A diesel generator's running speed is set by turning a 12 mm shaft in the side of its governor housing, and this lever turns that shaft and holds the setting. From upright it must swing 3° toward the radiator, for 1,950 rpm, and 20° toward the flywheel, for 1,200 rpm, and be locked anywhere between by an M8 bolt that stands 70 mm above the shaft's axis; shaft and bolt each come out of a 36 mm boss, the two faces are flush, and the shaft stands 10 mm proud. The governor spring pulls back with up to 4.1 N m, mechanics set the lever by hand in dust and air up to 40 °C, and 80 are made a year.

One lever has to turn the shaft, limit its travel and lock it.

An arc-shaped slot, 8.4 mm wide and 70 mm from the shaft's axis, does the last two jobs. Its ends meet the M8 bolt at 3° and 20°, so they are the speed stops, and tightening the bolt clamps the plate to the boss. The spring pulls there with only 4.1 / 0.070 = 59 N, which friction under the head holds.

Both bosses are flush, so a flat 6 mm plate of S235 lies on them without a bend, and laser cutting gives the outline, slot and shaft hole in one operation. The shaft passes through and stands 4 mm beyond the plate, which leaves an edge to weld to. The weld has no play, so the setting can't drift.

An 18 mm wide tail reaches 120 mm above the shaft. Held near its end, at 110 mm, it needs 37 N. Paint follows welding.

The model, in FreeCAD:

```python
"""Speed lever."""

import math
import FreeCAD as App
import Part
from FreeCAD import Vector


def polar(r, angle, centre=(0, 0)):
    return (centre[0] + r * math.cos(math.radians(angle)), centre[1] + r * math.sin(math.radians(angle)))


def route(points, radii):
    """Straight lines through the points, each corner rounded to its radius."""
    corners = []
    for k, (p, r) in enumerate(zip(points, radii)):
        a = (points[k - 1] - p).normalize()
        b = (points[(k + 1) % len(points)] - p).normalize()
        half = a.getAngle(b) / 2
        middle = p + (a + b).normalize() * (r / math.sin(half) - r)
        corners.append((p + a * (r / math.tan(half)), middle, p + b * (r / math.tan(half))))
    edges = []
    for k, (start, middle, end) in enumerate(corners):
        following = corners[(k + 1) % len(corners)][0]
        edges.append(Part.Arc(start, middle, end).toShape())
        edges.append(Part.LineSegment(end, following).toShape())
    return Part.Wire(edges)


def outline(corners):
    """A face in the YZ plane from corners (y, z, radius)."""
    return Part.Face(route([Vector(0, c[0], c[1]) for c in corners], [c[2] for c in corners]))


def mirrored(half):
    """The corners of an outline that is symmetric about y = 0."""
    return [*half, *[(-c[0], *c[1:]) for c in half[::-1]]]


def arc(*points):
    """An arc in the YZ plane through three points (y, z)."""
    return Part.Arc(*[Vector(0, *p) for p in points]).toShape()


LEVER_REACH, LEVER_SWING = 70, (-3, 20)  # the ends of its slot are high idle, 1,950 rpm, and low idle, 1,200 rpm

lever = outline(mirrored([(16, -16, 12), (16, 35, 20), (38, LEVER_REACH - 8, 10), (34, LEVER_REACH + 14, 10), (9, LEVER_REACH + 16, 6), (9, LEVER_REACH + 50, 8)])).extrude(Vector(-6, 0, 0))
bore = Part.makeCylinder(12 / 2, 6, Vector(-6, 0, 0), Vector(1, 0, 0))

# the slot follows an arc about the bore, with round ends
first, last = 90 - LEVER_SWING[1], 90 - LEVER_SWING[0]
middle = (first + last) / 2
inner, outer = LEVER_REACH - 4.2, LEVER_REACH + 4.2
slot = Part.Face(Part.Wire([
    arc(polar(outer, first), polar(outer, middle), polar(outer, last)),
    arc(polar(outer, last), polar(4.2, last + 90, polar(LEVER_REACH, last)), polar(inner, last)),
    arc(polar(inner, last), polar(inner, middle), polar(inner, first)),
    arc(polar(inner, first), polar(4.2, first - 90, polar(LEVER_REACH, first)), polar(outer, first)),
])).extrude(Vector(-6, 0, 0))

result = lever.cut(bore).cut(slot)
Part.show(result)
```
